The part joins a drone motor's rotating bell to its bearings and holds the bell down against 150 N of propeller thrust. It doesn't carry the drive torque, since the propeller is screwed to the bell.

Measure upward from the lower face of the lower bearing's inner ring:

- 0 to 8 mm: inner ring, 12 mm bore
- 8 to 14 mm: loose spacer
- 14 to 22 mm: second inner ring
- 22 to 23.5 mm: shim
- 23.5 to 29 mm: web of the bell, bored 12.00 mm
- above 29 mm: the propeller hub, with a recess 16 mm across and 3 mm deep

An M5 x 10 screw with a washer 15 mm across and 1.2 mm thick closes the stack from below and must clamp all of it. Speed is up to 4500 rpm, in air with spray mist. We need 2,000 a year.

Thrust pulls the bell upward, so the shaft needs a head above the web and the screw below the bearings. The head is 15.9 mm across and 2.5 mm high, which fits the hub's recess.

From the head down the shaft measures 28.5 mm, against a stack of 29 mm. It ends 0.5 mm short, so the screw's washer bears on the inner ring and clamps rings, spacer, shim and web. If the shaft stood proud, the washer would meet it first and the rings would stay loose.

303 stainless suits the mist and turns well. The journal is ground to 12.005 mm for a light press in the rings. The top 5 mm measure 12.04 mm and press into the bell; being larger, they never have to pass the bearings.

The M5 thread is 12 mm deep. The screw uses 10 - 1.2 - 0.5 = 8.3 mm of it.

The part in build123d (millimetres):

```python
"""Motor shaft, head up. The brief's zero, the lower face of the lower bearing's inner ring, lies at z = 41."""

from build123d import *

BEARING_BORE = 12
BEARING_ZS = (41, 55)
BELL_WEB = 64.5
BELL_TOP = 70
SHAFT_HEAD_D, SHAFT_HEAD_H, SHAFT_PRESS, SHAFT_SHORT = 16, 2.5, 0.04, 0.5   # the shaft ends short, so that its screw clamps inner rings, spacer and shim
JOURNAL_D = BEARING_BORE + 0.005


def outline(points, radius=0, plane=Plane.XY):
    """A polygon with rounded corners."""
    with BuildSketch() as sketch:
        with BuildLine():
            Polyline(*points, close=True)
        make_face()
        if radius:
            fillet(sketch.vertices(), radius)
    face = sketch.face()
    return plane * (face if face.normal_at().Z > 0 else -face)


def half_section(points):
    """(radius, z) points, to be revolved about Z."""
    return outline(points, plane=Plane.XZ)


def bore(at, along, d, depth):
    """A drilled hole's room, from a point along a direction."""
    return Solid.make_cylinder(d / 2, depth, Plane(origin=at, z_dir=along))


JOURNAL_R, SEAT_R, SHAFT_THREAD = JOURNAL_D / 2, (BEARING_BORE + SHAFT_PRESS) / 2, 12
SHAFT_END = BEARING_ZS[0] + SHAFT_SHORT
SHAFT = [(JOURNAL_R - 0.5, SHAFT_END), (JOURNAL_R, SHAFT_END + 0.5), (JOURNAL_R, BELL_WEB), (SEAT_R, BELL_WEB + 0.5), (SEAT_R, BELL_TOP),
         (SHAFT_HEAD_D / 2 - 0.03, BELL_TOP), (SHAFT_HEAD_D / 2 - 0.03, BELL_TOP + SHAFT_HEAD_H - 0.4), (SHAFT_HEAD_D / 2 - 0.43, BELL_TOP + SHAFT_HEAD_H)]

with BuildPart() as part:
    revolve(half_section([(0, SHAFT[0][1]), *SHAFT, (0, SHAFT[-1][1])]), Axis.Z)
    add([bore((0, 0, SHAFT_END), (0, 0, 1), d, depth) for d, depth in ((5, SHAFT_THREAD), (4.2, SHAFT_THREAD + 3))], mode=Mode.SUBTRACT)   # M5

result = part.part
```
